- A revolving crank handle needs a pin to spin on and to keep it on the handwheel of a rotary table.
- Datum: the handwheel's outer face. The rim there is 17 mm thick, with an M10 thread right through.
- The handle is a steel grip 77 mm long with a plain 13 mm bore. Its outer end is 21.5 mm across.
- The handle must spin freely without rattling endways.
- Up to 100 N from the hand, square to the pin, in the worst case at the handle's outer end. Cranking reaches 120 rpm.
- The pin is put in from the outer end, through the handle, and must come out again for cleaning.
- Nothing may stick out behind the rim.
- Coolant and oily hands.
- 600 a year.

One turned pin does three jobs: stud, bearing and retaining head. The shank is 12.8 mm in the handle's 13 mm bore and 77.3 mm long, so the handle has 0.2 mm of play across and 0.3 mm endways once the shoulder is tight on the rim.

The M10 stud is 15.5 mm long and ends 1.5 mm inside the rim. A relief 3 mm wide and 8 mm in diameter lets the shoulder close fully. That relief is the weakest place. With 100 N at the handle's end the lever is 77 + 3 = 80 mm, and the stress is 8,000 / (π × 8³ / 32) = 159 MPa. C45 yields above 300 MPa, so it is used here.

The 16 mm head overlaps the bore by 1.5 mm all round and stays within the handle's end. A screwdriver slot, 1.6 mm wide and deep, tightens the pin from outside. Chrome plating keeps coolant from rusting it.

The model, in OpenSCAD:

```openscad
// Handle axle.

$fn = 96;

HANDLE_L = 77;
AXLE_D = 13;
AXLE_HEAD_D = 16;
AXLE_HEAD_H = 3;
AXLE_SLOT = 1.6;
AXLE_L = HANDLE_L + 0.3;
STUD_M = 10;
STUD_L = 15.5;
STUD_RELIEF = 8;
RELIEF_W = 3;
CHAMFER = 1;

eps = 0.01;

d = AXLE_D - 0.2;
top = AXLE_L + AXLE_HEAD_H;

// A turned solid through (diameter, z) corners.
module turned(corners) {
    rotate_extrude()
        polygon([for (c = corners) [c[0] / 2, c[1]]]);
}

difference() {
    turned([
        // stud, with a thread relief under the shoulder
        [0, -STUD_L],
        [STUD_M - 2 * CHAMFER, -STUD_L],
        [STUD_M, -STUD_L + CHAMFER],
        [STUD_M, -RELIEF_W],
        [STUD_RELIEF, -RELIEF_W],
        [STUD_RELIEF, 0],
        // axle and head
        [d, 0],
        [d, AXLE_L],
        [AXLE_HEAD_D, AXLE_L],
        [AXLE_HEAD_D, top - CHAMFER],
        [AXLE_HEAD_D - 2 * CHAMFER, top],
        [0, top]
    ]);

    // screwdriver slot
    translate([0, 0, top])
        cube([AXLE_HEAD_D + 2 * eps, AXLE_SLOT, 2 * AXLE_SLOT], center = true);
}
```
